- A vibrating trough that takes a heap of tablets and delivers them in single file to a tablet tester.
- Datum: its closed end, its centre plane and the line where the undersides of its two walls would meet in a sharp corner, 0.9 mm below the rounded bend.
- Another trough delivers from the front. It spans 9 mm before to 39 mm after the closed end, its floor is 23.7 mm up, and its mouth stops 5 mm short of the centre plane.
- A chute delivers from above at 233 mm, 38 mm up.
- A soft flap, 20 mm wide, hangs into the trough at 288 mm. Its lower edge is set to graze a single tablet that lies in the trough: 12 mm up for one about 10 mm across and 4 mm thick. Smaller tablets take a narrower flap.
- Each tablet should drop off near 316 mm, where a sensor looks down.
- A fixed wall stands 25.5 mm behind the centre plane.
- A carrier, cut to suit, is joined underneath from 70 to 230 mm. A separate plate shuts the closed end.
- Motion: 0.25 mm each way at 50 Hz, thrown 20 degrees upward.
- Tablets 3 to 25 mm across; dusty, cleaned often. 60 a year.

A flat floor would let tablets travel side by side, so I fold a vee with one lowest line. Out of a heap some still ride on or beside another, and the vee alone does not part them: the flap holds those back, if it is set to the tablet. At 12 mm up it leaves 9.5 mm above the bend, where 3 mm tablets still pass on top of one another, so small ones need the narrower flap, hung lower. The front wall slopes at 35 degrees and the rear at 45, so a tablet tends to lie on the flatter front wall.

It is 1.5 mm 304 stainless, laser-cut and folded, which needs no tooling and cleans well. The lips are folded before the vee. The carrier and end plate are welded on, and the trough is polished afterwards.

The trough is 48 mm wide, which clears the rear wall by 1.5 mm. Upright lips, 14 mm in front and 9 mm behind, hold the heap. The front lip starts only at 46 mm: the incoming trough occupies the space up to 39 mm, and a lip there would hit its floor.

At the exit the front wall ends at 313 mm along the bottom and runs aslant to 324 mm at its top, so a tablet slides off on its face. The rear wall continues to 326 mm and guides it past the sensor.

CAD program (FreeCAD, mm):

```python
"""Feed trough."""

import math
import FreeCAD as App
import Part
from FreeCAD import Vector

TROUGH_L = (270, 326)
TROUGH_W = 48
SHEET_T = 1.5
VEE_SLOPES = (35, 45)
VEE_LIPS = (14, 9)
FRONT_LIP_X = (46, 300)
VEE_EXIT, VEE_TONGUE = 13, 11  # the front wall ends sooner and aslant, so that each tablet slips off on its face
RIGHT = Vector(1, 0, 0)


def sin(angle):
    return math.sin(math.radians(angle))


def cos(angle):
    return math.cos(math.radians(angle))


def tan(angle):
    return math.tan(math.radians(angle))


def polar(r, angle):
    return r * cos(angle), r * sin(angle)


def rounded(points, radius):
    """The edges of an open line through these points, with round corners."""
    edges, start = [], points[0]
    for before, corner, after in zip(points, points[1:], points[2:]):
        a, b = (corner - before).normalize(), (after - corner).normalize()
        half = math.degrees(a.getAngle(b)) / 2
        first = corner - a * (radius * tan(half))
        middle = corner + (b - a).normalize() * (radius / cos(half) - radius)
        last = corner + b * (radius * tan(half))
        edges.append(Part.LineSegment(start, first).toShape())
        edges.append(Part.Arc(first, middle, last).toShape())
        start = last
    edges.append(Part.LineSegment(start, points[-1]).toShape())
    return edges


def folded(points, t, radius, x=0):
    """The section at x of a folded sheet that lies to the left of these points and bends to the left."""
    path = [Vector(x, *p) for p in points]
    ways = [(b - a).normalize() for a, b in zip(path, path[1:])]
    left = [Vector(0, -way.z, way.y) for way in ways]
    other = [p + (a + b) * (t / (1 + a.dot(b))) for p, a, b in zip(path, [left[0], *left], [*left, left[-1]])]
    edges = rounded(path, radius + t)
    edges.append(Part.LineSegment(path[-1], other[-1]).toShape())
    edges += rounded(other[::-1], radius)
    edges.append(Part.LineSegment(other[0], path[0]).toShape())
    return Part.Face(Part.Wire(edges))


def vee_points():
    """The underside of the feed trough, from its front lip to its rear one."""
    half = TROUGH_W / 2
    front, rear = (half * tan(slope) for slope in VEE_SLOPES)
    return [(-half, front + VEE_LIPS[0]), (-half, front), (0, 0), (half, rear), (half, rear + VEE_LIPS[1])]


vee, length = vee_points(), TROUGH_L[1] - VEE_EXIT
low, high = 2 * SHEET_T * tan(sum(VEE_SLOPES) / 2), math.hypot(*vee[1]) - 2 * SHEET_T * tan(45 - VEE_SLOPES[0] / 2)  # where the bends end on the front wall
front_low, front_high = polar(low, 180 - VEE_SLOPES[0]), polar(high, 180 - VEE_SLOPES[0])

trough = folded([front_high, *vee[2:]], SHEET_T, SHEET_T).extrude(RIGHT * length)
lipped = folded(vee, SHEET_T, SHEET_T, FRONT_LIP_X[0]).extrude(RIGHT * (FRONT_LIP_X[1] - FRONT_LIP_X[0]))
rear_end = folded([polar(low, VEE_SLOPES[1]), *vee[3:]], SHEET_T, SHEET_T, length).extrude(RIGHT * VEE_EXIT)

corners = [Vector(length, *front_low), Vector(length + VEE_TONGUE, *front_high), Vector(length, *front_high)]
tongue = Part.Face(Part.makePolygon([*corners, corners[0]]))
tongue = tongue.extrude(Vector(0, sin(VEE_SLOPES[0]), cos(VEE_SLOPES[0])) * SHEET_T)

result = trough.multiFuse([lipped, rear_end, tongue]).removeSplitter()
Part.show(result)
```
